Baskets leave a roller deck over this rail, which holds the rollers' front ends. We need 40 a year. It fits between two end plates 1,530 mm apart. Positions are from its middle; heights are above the floor at lift zero.

Thirteen M8 axle screws lie at height 302, pitch 120.65. Two guide rods end at ±301.6, height 240.5, with M10 screws. Above each, a slider nose 52 mm wide passes through, from height 294 up. A sensor 31 mm wide looks out at -422, above height 303. Behind, a switch rail ends at -342 and a cable duct at -440.

Baskets slide past at height 327. Stay clear of a trolley 65 mm in front of the axle ends and a dock jaw at 37 mm. The rail may go down to height 140.

Load: 900 N down, spread out, and 1.7 kN forward from one rod.

I fold this rail from 5 mm S235. It reaches from height 145 to 315, 12 mm below the passing baskets. The bottom edge turns forward by 30 mm, which stiffens it sideways and leaves 35 mm to the trolley and 7 mm to the jaw.

Downward, 900 N over 1.53 m bends it with 172 N m, under 10 MPa even across a window. The rod pushes between two axle screws that tie the rail back: 1,700 x 121 / 4 = 51 N m, about 90 MPa. But it pushes 61.5 mm below them, so the bottom edge must hold 1,700 x 61.5 / 142 = 736 N sideways between the end plates. That is 736 x 463 x 1,067 / 1,530 = 238 N m, about 210 MPa if the lip and the 45 mm of sheet below the windows carry it alone. S235 yields at 235 MPa, so the rail holds with little to spare. That just allows four windows of 222 x 74 mm to save weight; they must not grow downward. They leave solid sheet where the switch rail and the duct meet it.

The noses pass through notches 58 mm wide, 3 mm free on each side and below. A smaller notch, 36 mm wide, gives the sensor its view. Axle and rod screws have plain clearance holes, all cut flat by the laser before folding.

The part in CadQuery (millimetres):

```python
"""Front rail. x is up, from the rail's mid-height, 230 above the floor at lift zero; y runs along the rail from its middle; z is forward from the axle ends."""

import cadquery as cq

SIDES = (-1, 1)  # near, far
CLEAR = {3: 3.4, 4: 4.5, 5: 5.5, 6: 6.6, 8: 9, 10: 11, 12: 13.5, 14: 15.5, 20: 21}  # ISO 273
CHAIN_08B_PITCH = 12.7  # ISO 606
DECK_Y = 770
DECK_LOW = 145
TOE_TOP = 315
WALL_T = 5
WALL_R = 6
FRONT_LIP, FRONT_WINDOW_YS = 30, (-595, -145, 145, 595)
END_T = 5
DECK_WINDOW = (222, 74, 14)
DECK_WINDOW_Z = 227
SHELF_EYE_Y, SHELF_EYE_Z, SHELF_EYE_WAY = -422, 303, 36  # between two rollers; it looks square at the rail of the shelf to be loaded
ROLLERS = 13
ROLLER_Z = 302
ROLLER_PITCH = 9.5 * CHAIN_08B_PITCH
ROLLER_YS = [(k - ROLLERS // 2) * ROLLER_PITCH for k in range(ROLLERS)]
ROD_Y = 2.5 * ROLLER_PITCH
DOUBLER_MODULE, DOUBLER_TEETH = 2, 26
DOUBLER_R = DOUBLER_MODULE * DOUBLER_TEETH / 2
SLIDER_W = 52
SLIDER_TOP = 331
PUSH_ROD_D = 20
GUIDE_ROD_D, GUIDE_ROD_SCREW = 25, 10
PUSH_ROD_Z = 311
DOUBLER_Z = PUSH_ROD_Z - PUSH_ROD_D / 2 + DOUBLER_MODULE - DOUBLER_R
GUIDE_ROD_Z = DOUBLER_Z - DOUBLER_R + DOUBLER_MODULE - GUIDE_ROD_D / 2

TOE_MID, BETWEEN_ENDS = (DECK_LOW + TOE_TOP) / 2, DECK_Y - END_T
HALF_W = (TOE_TOP - DECK_LOW) / 2


def round_holes(points, d):
    return cq.Workplane("XY").pushPoints(points).circle(d / 2).extrude(WALL_T)


def windows(points, width, height, r):
    return cq.Workplane("XY").pushPoints(points).rect(width, height).extrude(WALL_T).edges("|Z").fillet(r)


# folded sheet: a base on z = 0, with a lip at its lower edge
rail = (
    cq.Workplane("XZ")
    .polyline([
        (HALF_W, 0),
        (HALF_W, WALL_T),
        (WALL_T - HALF_W, WALL_T),
        (WALL_T - HALF_W, FRONT_LIP),
        (-HALF_W, FRONT_LIP),
        (-HALF_W, 0),
    ])
    .close()
    .extrude(BETWEEN_ENDS, both=True)
    .edges(cq.selectors.NearestToPointSelector((-HALF_W, 0, 0)))
    .fillet(WALL_R + WALL_T)
    .edges(cq.selectors.NearestToPointSelector((WALL_T - HALF_W, 0, WALL_T)))
    .fillet(WALL_R)
)

rail = (
    rail
    .cut(windows([(DECK_WINDOW_Z - TOE_MID, y) for y in FRONT_WINDOW_YS], DECK_WINDOW[1], DECK_WINDOW[0], DECK_WINDOW[2]))
    .cut(round_holes([(ROLLER_Z - TOE_MID, y) for y in ROLLER_YS], CLEAR[8]))
    .cut(round_holes([(GUIDE_ROD_Z - TOE_MID, s * ROD_Y) for s in SIDES], CLEAR[GUIDE_ROD_SCREW]))
    # the push rods and the sliders' noses pass
    .cut(windows([(PUSH_ROD_Z - TOE_MID, s * ROD_Y) for s in SIDES], 2 * (SLIDER_TOP - PUSH_ROD_Z), SLIDER_W + 6, 3))
    .cut(windows([(TOE_TOP - TOE_MID, SHELF_EYE_Y)], 2 * (TOE_TOP - SHELF_EYE_Z), SHELF_EYE_WAY, 3))
)

result = rail
```
